- Softens the blow when a robot's turret overruns and its steel dog meets a fixed steel stop.
- Datum: the stop's centre, on the sheet cover through which it stands. The stop is 46 mm long toward the turning axis and 34 mm wide, with 3 mm corners, and rises 17 mm.
- The dog comes from either side, against the 46 mm faces. It passes 4 mm above the cover, and spans from 28 mm inside the datum to 7 mm outside.
- A round casting stands 31.4 mm from the datum on the axis side. The turret turns 19 mm above the cover.
- An overrun at full speed brings about 310 J, an estimate.
- It must stay on by itself and be easy to renew. Oil and weld dust are about.
- Needed: 300 a year.

Both long faces can be struck, so I make one collar that goes round the whole stop. It is cut by water jet from 15 mm NBR sheet of 90 Shore A, which stands oil and is stiff, as the stroke is short. A laser would char rubber this thick and taper the hole.

The struck sides are 10 mm thick. The ends only tie them together, and the casting on the axis side limits them: at 7 mm the collar ends 30 mm from the datum, 1.4 mm short of it.

It is 15 mm high. The dog's lower edge passes at 4 mm, so it meets 11 mm of rubber, and the top stays 4 mm below the turret. The hole is 0.4 mm smaller than the stop each way, so the collar is stretched on and holds without glue or screws. It is renewed after a hard blow.

It can't take the 310 J. Between dog and stop lie 30 x 11 x 10 mm of rubber, or 3.3 cm³. Even squeezed evenly to half its thickness, at roughly 5 J per cm³, that takes about 17 J, a twentieth of the blow. So the collar softens overruns up to a little under a quarter of full speed. At full speed it is crushed and the steel takes nearly everything: the stop, the dog and their screws must be sized for the whole 310 J, as if the collar were not there.

The part in OpenSCAD (millimetres):

```openscad
// J1 buffer.

$fn = 96;

j1_stop_size = [46, 34, 24];
j1_buffer = [7, 10, 15];  // a rubber collar on it: thickness at the ends, at the sides, and height
j1_buffer_stretch = 0.4;

length = j1_stop_size[0];
width = j1_stop_size[1];
ends = j1_buffer[0];
sides = j1_buffer[1];
height = j1_buffer[2];
eps = 0.01;

module rounded_rectangle(size, r) {
    offset(r = r)
        square([size[0] - 2 * r, size[1] - 2 * r], center = true);
}

difference() {
    linear_extrude(height)
        rounded_rectangle([length + 2 * ends, width + 2 * sides], 8);
    translate([0, 0, -eps])
        linear_extrude(height + 2 * eps)
            rounded_rectangle([length - j1_buffer_stretch, width - j1_buffer_stretch], 3);
}
```
